- A plain bearing for the lifting joint of an underwater arm, one in each of two link cheeks.
- Datum: the cheek's outer face.
- Cheek: 60 mm thick steel with a 32 mm bore.
- Pin: 24.9 mm, hardened and ground. It brings grease to about 18 mm inside the datum.
- A fixed side plate faces the cheek, 7 mm outside the datum. Cheek and plate must not rub.
- Load: 20 kN radial at full oil pressure. The joint swings through 67° at up to 10°/s.
- Grit and water around it; the crew greases it.
- 60 a year.

Slow swinging under high load, with grease and some grit, suits phosphor bronze on a hardened pin. Less its chamfers and its ring groove the bush bears over 51.5 mm, so the pressure is 20,000 / (25 × 51.5) = 15.5 MPa, which is mild.

The body is 50 long and 32.06 across, for a press fit in the 32 mm bore. Pressing closes the 25 mm bore by most of that 0.06, and the 24.9 pin keeps about 0.05 of play.

A flange 46 across and 6.5 thick fills the gap to the side plate except for 0.5 mm. It locates the link sideways and keeps steel off steel. Chamfers inside and out lead in the pin and the press fit. Inside and outside are turned in one chucking, so that they run true to each other.

The pin's grease comes out at one spot. In a plain bore it would have only the 0.05 mm of play to spread through, which the load closes on the side that needs it most. So the bore has a ring groove 4 wide and 1 deep, centred 18 mm from the flange's underside, and across it a lengthwise groove 4 wide and 1 deep that stops 5 mm short of both ends. The bush is pressed in with the lengthwise groove a quarter turn from the load at mid-swing.

CAD program (build123d, mm):

```python
"""Pivot bush."""

from build123d import *

PIVOT_D = 25
BUSH_GRIP = 0.06
LINK_T = 60
BUSH_D, BUSH_FLANGE = 32, 6.5
GREASE_Z, GROOVE_W, GROOVE_T, GROOVE_END = -18, 4, 1, 5  # height of the pin's grease outlet; the grooves' width, depth and distance from the bush's ends


def half_section(*points):
    """The section of a round piece, from (radius, height) corners."""
    with BuildSketch(Plane.XZ) as section:
        Polygon(*points, align=None)
    return section.sketch


bore = PIVOT_D
outside = BUSH_D
length = LINK_T - 10
flange_d = 46
flange_t = BUSH_FLANGE

r, R = bore / 2, (outside + BUSH_GRIP) / 2
with BuildPart() as bush:
    revolve(half_section((r + 0.5, -length), (R - 0.5, -length), (R, 1 - length), (R, 0), (flange_d / 2, 0), (flange_d / 2, flange_t), (r + 0.5, flange_t), (r, flange_t - 0.5), (r, 0.5 - length)), Axis.Z)
    with Locations((0, 0, GREASE_Z)):  # ring groove
        Cylinder(r + GROOVE_T, GROOVE_W, mode=Mode.SUBTRACT)
    with BuildSketch(Plane.XY.offset(GROOVE_END - length)):  # lengthwise groove, a quarter turn from the load
        Circle(r + GROOVE_T)
        Rectangle(GROOVE_W, R, align=(Align.CENTER, Align.MIN), mode=Mode.INTERSECT)
    extrude(amount=length + flange_t - 2 * GROOVE_END, dir=(0, 0, 1), mode=Mode.SUBTRACT)

result = bush.part
```
